Earth cables need a bare, lasting contact on the painted steel base of a transformer. The pad for them sits on the upper flange of a base beam. That flange is 6 mm structural steel, 75 mm deep, and closed underneath the pad, so no nut can be reached.

From the pad's centre, the flange runs 44 mm to the beam's back and 31 mm to its free edge. Along the beam, a rubber mount begins 62 mm to one side.

The pad takes two 1/2-13 UNC bolts, 44.45 mm apart along the beam. They are 25.4 mm long under the head, with a 3 mm washer. One may hold a cable lug 6 mm thick and 34 mm wide, the other a braid end 9 mm thick and 37 mm wide. A fault sends 21 kA through for 2 s. The room is dry, but the contact stays unpainted for life. Make 300 a year.

The contact face can't be painted, so the pad is stainless steel 304, which stays clean bare and can be welded to the beam. The weld also carries the fault current into the frame.

It is a block 90 × 40 × 20 mm, sawn from bar, milled and tapped. The 20 mm height comes from the bolts. Over a 6 mm lug and the washer, a bolt reaches 25.4 - 9 = 16.4 mm into the pad and stops 3.6 mm short of the beam. Over the 9 mm braid end it still has 13.4 mm of thread, more than its own diameter. A thinner pad of 16 mm would let the first bolt bottom before it clamped.

The 40 mm width leaves 11 mm of flange at the free edge for the weld. At 90 mm long the pad ends 17 mm short of the rubber mount.

The part in CadQuery (millimetres):

```python
"""Ground pad."""

import cadquery as cq

GROUND_PAD, GROUND_THREAD = (90, 40, 20), 25.4 / 2
NEMA_PITCH = 44.45

result = (
    cq.Workplane("XY")
    .box(*GROUND_PAD, centered=(True, True, False))
    .faces(">Z")
    .workplane()
    .rarray(NEMA_PITCH, 1, 2, 1)
    .hole(GROUND_THREAD)
)
```
